Resin housings are screwed to both ends of an air valve's aluminium body. Each joint needs a flat seal, and the stores want one part for both ends.

Datum: the spool axis at the joint.

- Recess in each housing: 1.2 mm deep, outlined by a circle of 8.1 mm radius on the datum joined to one of 3.5 mm radius, centred 11 mm above. The body's flat face closes it.
- At one end an 11.7 mm piston moves through the joint on the datum axis. At the other an 11.3 mm spigot passes.
- At the piston's end only, a 2.6 mm passage at the upper centre carries air at 1.0 MPa, proof 1.5 MPa. The space round the piston is vented.
- The screws pull the housings flat onto the body; the seal must not hold the joint open.
- Air is dry, -5 to 60 °C.
- Two per valve, 100,000 a year.

A flat outline with two round holes is quickest to cut from cured NBR sheet on a steel-rule die.

Sheet of 1.5 mm in the 1.2 mm recess is squeezed by 20%. The outline is 0.1 mm smaller than the recess all round, so it drops in.

The holes have radii of 6.4 and 1.8 mm. That leaves a sealing band 1.6 mm wide round each, and 2.8 mm between them, where the passage pressure meets the vented side.

Squeezed rubber has to go somewhere. A 1.6 mm band flattened from 1.5 to 1.2 mm becomes 2.0 mm wide: 0.1 mm fills the gap outside and 0.3 mm moves inward. The large hole then has a radius of about 6.1 mm, still clear of the piston's 5.85 mm. Round the small hole the rubber crowds inward more: its ring of 26.1 mm² spreads to 32.7 mm² in a circle of 38.5 mm², which leaves a radius of about 1.36 mm, only just clear of the passage's 1.3 mm.

The same cut piece fits both ends; where no passage exists, the small hole does no harm.

CAD program (CadQuery, mm):

```python
"""End gasket. The origin is at the body's mid-height, 6.5 mm above the spool axis; y points up."""

import cadquery as cq

GASKET_T = 1.5
BASE_H = 30
VALVE_H = 32
MID_Z = BASE_H + VALVE_H / 2
SPOOL_Z, PILOT_Z = 39.5, 50.5
SPOOL_AT, PILOT_AT = (0, SPOOL_Z - MID_Z), (0, PILOT_Z - MID_Z)
PISTON_BORE = 12


gasket = (
    cq.Workplane("XY")
    .moveTo(*SPOOL_AT)
    .circle(8)
    .extrude(GASKET_T)
    .moveTo(*PILOT_AT)
    .circle(3.4)
    .extrude(GASKET_T)
    .moveTo(*SPOOL_AT)
    .circle(PISTON_BORE / 2 + 0.4)
    .cutBlind(GASKET_T)
    .moveTo(*PILOT_AT)
    .circle(1.8)
    .cutBlind(GASKET_T)
)

result = gasket
```
